Six soft pads round the edge of an air gripper need a carrier. Heights are from the sheet they rest on.

The pads are 2 mm thick, reach from 104 to 124 mm across and must be located from inside. Three bracket feet, 11 mm wide, lie at 4.5 mm, 120° apart, and reach out to 60.5 mm radius; each has an M3 thread at 47.5 mm radius for a countersunk screw from below. M5 screw tips at 55 mm radius can come down level with the feet.

Inside sits a disc, 95 mm across, its top at 4.5. Its underside rises from 86 mm across at 0.5 to the rim at 4. Spent air comes out under it and should leave upward. Under each bracket the disc has a notch of 4.55 mm radius, centred at 47.5, which can centre your part; the corners where it meets the disc's edge are rounded to 2.5 mm radius.

Rough handling means 100 N anywhere on the rim. Yearly need is 300, indoors; your part mustn't touch the sheet.

With feet at 4.5 mm and pads 2 mm thick, the rim is 2.5 mm thick. Toward the inside it deepens to 3.5 mm, which forms a shoulder for the pads and still clears the sheet by 1 mm.

The inner edge is a scoop: a 45° slope running from a thin lip, 95.5 mm across, up to about 101 mm at the top. It turns the outgoing air upward past the disc. It stops short of each bracket's middle, where a 4.5 mm radius tab fits the notch with 0.05 mm clearance and takes the countersunk M3 screw. Three 5.5 mm holes clear the screw tips.

I mill it from 6061-T6 plate, scoop side first, then turned over for the pad seat and countersinks. Between brackets it spans about 107 mm. As a straight clamped beam, 11.3 × 2.5 mm in section, 100 N gives 100 × 107 / 8 / 11.8 = 113 MPa against a yield near 275. Twist and the narrow tabs need a push test.

The model, in FreeCAD:

```python
"""Ring, scoop side up. z = 0 is the underside of its lip, 1 mm above the sheet."""

import math
import FreeCAD as App
import Part
from FreeCAD import Vector

ARMS = 3
SCREW_R = 55  # circle of the M5 screws
LEAD_IN = 0.3  # chamfer on thin edges
LIP_GAP = 1  # ring lip and tabs to the sheet
PAD_T = 2
PAD_ID = 104
RING_OD, RING_RIM_T, LIP_D = 124, 2.5, 95.5
RING_T = PAD_T + RING_RIM_T - LIP_GAP
REBATE_D = PAD_ID - 0.4  # shoulder that locates the pads
SCOOP_ANGLE, LIP_LAND = 90, 0.6  # the cone that turns the spent air upward
SCOOP_DEPTH, SCOOP_STOP = 3.3, 8  # point of its vee; degrees short of each bracket's middle
SCOOP_SLOPE = math.tan(math.radians(SCOOP_ANGLE / 2))
SCOOP_R = LIP_D / 2 - (SCOOP_DEPTH - RING_T + LIP_LAND) * SCOOP_SLOPE
RING_SCREW_R, TAB_R, TAB_ROOT = 47.5, 4.5, 2.5  # tabs under the brackets
M3_CLEAR = 3.4
M3_SINK = 7
M5_CLEAR = 5.5
ORIGIN, UP = Vector(0, 0, 0), Vector(0, 0, 1)


def per_arm(*shapes):
    """Copies of the shapes for every arm, arm by arm."""
    return [shape.rotated(ORIGIN, UP, i * 360 / ARMS) for i in range(ARMS) for shape in shapes]


def at_height(part, z):
    return [e for e in part.Edges if abs(e.CenterOfMass.z - z) < 1e-4]


def ring_opening():
    lip_r = LIP_D / 2
    root_r = lip_r - TAB_ROOT  # circle of the root fillets' centres
    reach = TAB_R + TAB_ROOT
    angle = math.acos((root_r**2 + RING_SCREW_R**2 - reach**2) / (2 * root_r * RING_SCREW_R))

    def polar(r, a):
        return Vector(r * math.cos(a), r * math.sin(a), 0)

    def root(side):
        """Ends and middle of a root fillet, from the lip to the tab."""
        tab = Vector(RING_SCREW_R, 0, 0)
        centre = polar(root_r, side * angle)
        on_lip = polar(lip_r, side * angle)
        on_tab = tab + (centre - tab) * (TAB_R / reach)
        bisector = (on_lip - centre) + (on_tab - centre)
        middle = centre + bisector * (TAB_ROOT / bisector.Length)
        return on_lip, middle, on_tab

    lip_1, middle_1, tab_1 = root(-1)
    lip_2, middle_2, tab_2 = root(1)
    pitch = 2 * math.pi / ARMS
    edges = per_arm(
        Part.Arc(lip_1, middle_1, tab_1).toShape(),
        Part.Arc(tab_1, Vector(RING_SCREW_R - TAB_R, 0, 0), tab_2).toShape(),
        Part.Arc(tab_2, middle_2, lip_2).toShape(),
        Part.Arc(lip_2, polar(lip_r, pitch / 2), polar(lip_r, pitch - angle)).toShape(),
    )
    return Part.Face(Part.Wire(edges))


def scoop():
    """A vee with round ends that runs along the lip from one tab to the next."""
    point, width = RING_T - SCOOP_DEPTH, SCOOP_DEPTH * SCOOP_SLOPE
    arc = 360 / ARMS - 2 * SCOOP_STOP
    tip = Vector(SCOOP_R, 0, point)
    profile = Part.makePolygon([
        tip,
        Vector(SCOOP_R - width, 0, RING_T),
        Vector(SCOOP_R + width, 0, RING_T),
        tip,
    ])
    vee = Part.Face(profile).revolve(ORIGIN, UP, arc)
    end = Part.makeCone(0, width, SCOOP_DEPTH, tip, UP, 180)
    ends = [end.rotated(tip, UP, 180), end.rotated(ORIGIN, UP, arc)]
    return vee.multiFuse(ends).removeSplitter().rotated(ORIGIN, UP, SCOOP_STOP)


rebate_t = RING_T - RING_RIM_T
ring = Part.makeCylinder(RING_OD / 2, RING_RIM_T, Vector(0, 0, rebate_t))
ring = ring.fuse(Part.makeCylinder(REBATE_D / 2, rebate_t)).removeSplitter()
ring = ring.cut(ring_opening().extrude(Vector(0, 0, RING_T)))
ring = ring.makeChamfer(LEAD_IN, at_height(ring, 0) + at_height(ring, RING_T))

for vee in per_arm(scoop()):
    ring = ring.cut(vee)

sink_t = (M3_SINK - M3_CLEAR) / 2  # 90 degree countersink
sink = Part.makeCone(M3_SINK / 2, M3_CLEAR / 2, sink_t, Vector(RING_SCREW_R, 0, 0))
sink = sink.fuse(Part.makeCylinder(M3_CLEAR / 2, RING_T - sink_t, Vector(RING_SCREW_R, 0, sink_t)))
# clears the M5 screws' tips at their lowest
screw_hole = Part.makeCylinder(M5_CLEAR / 2, RING_T, Vector(SCREW_R, 0, 0))
for hole in per_arm(sink, screw_hole):
    ring = ring.cut(hole)

result = ring.removeSplitter()
Part.show(result)
```
